Each corner of a barn door frame needs a support that carries the neighbouring ends of two leaves. This is the left-hand one; two go on each lamp, 6,000 a year.

Datum: the lens axis and the frame's front face; x sideways, y up, z forward. The frame is 1.5 mm steel with a corner cut straight from (58, 102) to (102, 58). Inside a radius of 89.5 mm it is open for the light.

The side leaf turns about a vertical line at x 113, z 9. The top leaf turns about a horizontal line at y 114, z 19. Each hangs on an eye 10 mm long, centred at y 38.5 and x 73.5. The eyes are slid on from the free ends, drilled to suit your part, and rub on it to hold the leaf.

A pull on the doors may put 40 N on either eye. It is painted after joining to the frame.

Two hinge pins and a bracket would be three pieces to align. One bent wire does it all: its ends are the pins, and its middle lies flat along the frame's cut corner, where it is welded.

The wire is 4 mm, in S355 steel. From the weld to the top leaf's eye is about 28 mm, so 40 N makes 1,120 Nmm and 178 MPa. A 3 mm wire would see over 410 MPa and stay bent.

The middle runs about 2 mm inside the corner's edge, clear of the light's opening. From there one end steps out to x 113 and runs down to y 27; the other rises to y 114 and runs out to x 89. The straight ends are about 17 and 20 mm long, enough to slide a 10 mm eye on.

All bends have the same 9 mm radius, so a wire-bending machine makes it with one tool.

The part in CadQuery (millimetres):

```python
"""Left wire. Here z runs back, not forward as in the brief, and the frame's front face lies at z -7."""

import cadquery as cq

door_z = -7
wire_d, wire_bend = 4, 9
wide_hinge = (114, -26)
side_hinge = (113, -16)


def wire_points(hand):
    """From the side leaf's hinge, along the frame's corner, to the wide leaf's hinge."""
    (sx, sz), (wy, wz), z = side_hinge, wide_hinge, door_z - wire_d / 2
    return [(hand * x, y, z) for x, y, z in ((sx, 27, sz), (sx, 49, sz), (100, 57, z), (60, 97, z), (60, wy, wz), (89, wy, wz))]


hand = 1

path = cq.Workplane(obj=cq.Wire.makePolygon(wire_points(hand)).fillet(wire_bend))
wire = cq.Workplane("XZ", origin=wire_points(hand)[0]).circle(wire_d / 2).sweep(path)

result = wire
```
